A robot gripper lowers suction cups past its jaws to pick up cardboard sheets, and each cup hangs on one of these arms. The arm is fixed to the flat end of a 40 mm shaft by two M8 screws, 10 mm either side of the axis. Taking that axis as origin and the screws' line as x, the cup's holder is screwed on at x = 525 and 545 mm, y = -155 mm, with M6 screws, and the cup points along x, its axis 11 mm off the face that the holder is screwed to. A 6 mm vacuum hose has to run along the arm without flapping. If the cup sticks, it can pull with about 120 N along x. The arm swings 90° each cycle and should be light. 2,000 a year are required.

The cup lies 155 mm to one side of the shaft, yet all fixing points are in one plane. A flat plate cut as a swan neck joins them without a bend or weld. I laser-cut it from 10 mm 6061-T6.

A sloping neck about 45 mm wide leads from the 64 mm hub to a knee at x = 130, and from there a straight leg tapers to 30 mm at the cup. The neck has the hardest work: 120 N at 155 mm is 19 N m, and as the cup pulls 16 mm off the plate's middle, another 2 N m bends and twists the plate across its thickness. Beside the neck's lightening slots the stress stays under 10 MPa.

The leg has five slots, 46 x 12 mm. They save weight, and ties through them hold the hose along the arm.

The hub has two 9 mm holes for the M8 screws. At the cup end the plate is thick enough for M6 threads, so the holder needs no nuts.

The part in FreeCAD (millimetres):

```python
"""Sheet arm. A swan neck from the shaft, then a slotted leg that tapers to the cup."""

import math
import FreeCAD as App
import Part
from FreeCAD import Vector

clear = {3: 3.4, 4: 4.5, 5: 5.5, 6: 6.6, 8: 9, 10: 11, 12: 13.5, 16: 17.5, 20: 22, 24: 26}
blade_t, blade_drop, blade_knee, blade_l, blade_hub = 10, 155, 130, 557, 64
blade_slots, slot_l, slot_w = range(190, 480, 68), 46, 12


def polar(r, angle, x=0, y=0):
    return x + r * math.cos(math.radians(angle)), y + r * math.sin(math.radians(angle))


def outline(points):
    """A closed face through (x, y) or (x, y, corner radius)."""
    flat = [Vector(p[0], p[1], 0) for p in points]
    corners = []
    for i, p in enumerate(points):
        corner = flat[i]
        if len(p) > 2:
            before = (flat[i - 1] - corner).normalize()
            after = (flat[(i + 1) % len(flat)] - corner).normalize()
            half = before.getAngle(after) / 2
            inward = (before + after).normalize()
            start = corner + before * (p[2] / math.tan(half))
            middle = corner + inward * (p[2] / math.sin(half) - p[2])
            end = corner + after * (p[2] / math.tan(half))
            corners.append((start, middle, end))
        else:
            corners.append((corner,))
    edges = []
    for a, b in zip(corners, corners[1:] + corners[:1]):
        if len(a) > 1:
            edges.append(Part.Arc(*a).toShape())
        edges.append(Part.LineSegment(a[-1], b[0]).toShape())
    return Part.Face(Part.Wire(edges))


def wrap(a, b, r):
    """The outline of a belt round two circles."""
    along = math.degrees(math.atan2(b[1] - a[1], b[0] - a[0]))
    a1, a2, a3 = [Vector(*polar(r, along + turn, *a), 0) for turn in (90, 180, -90)]
    b1, b2, b3 = [Vector(*polar(r, along + turn, *b), 0) for turn in (-90, 0, 90)]
    edges = [
        Part.Arc(a1, a2, a3).toShape(),
        Part.LineSegment(a3, b1).toShape(),
        Part.Arc(b1, b2, b3).toShape(),
        Part.LineSegment(b3, a1).toShape(),
    ]
    return Part.Face(Part.Wire(edges))


def pad(face, height):
    return face.extrude(Vector(0, 0, height))


def holes(z, spots, d, depth):
    """Plain holes into the plane."""
    return [Part.makeCylinder(d / 2, depth, Vector(x, y, z - depth)) for x, y in spots]


def threaded(z, spots, m, depth):
    """Through threads."""
    return holes(z, spots, m, depth)


blade_screws, holder_screws = [(-10, 0), (10, 0)], [(blade_l - 32, -blade_drop), (blade_l - 12, -blade_drop)]

knee, lean = (blade_knee, -blade_drop), -math.degrees(math.atan2(blade_drop, blade_knee))
arm = pad(outline([
    polar(24, lean - 90),
    (knee[0] - 12, knee[1] - 19, 50),
    (blade_l, knee[1] - 15, 6),
    (blade_l, knee[1] + 15, 6),
    (knee[0] + 14, knee[1] + 19, 40),
    polar(24, lean + 90),
]), blade_t)
arm = arm.fuse(Part.makeCylinder(blade_hub / 2, blade_t)).removeSplitter()

tools = []
for x in blade_slots:
    tools.append(pad(wrap((x - (slot_l - slot_w) / 2, knee[1]), (x + (slot_l - slot_w) / 2, knee[1]), slot_w / 2), blade_t))
for r in (58, 124):
    tools.append(pad(wrap(polar(r, lean), polar(r + 36, lean), 9), blade_t))
tools += holes(blade_t, blade_screws, clear[8], blade_t)
tools += threaded(blade_t, holder_screws, 6, blade_t)

result = arm.cut(tools)
Part.show(result)
```
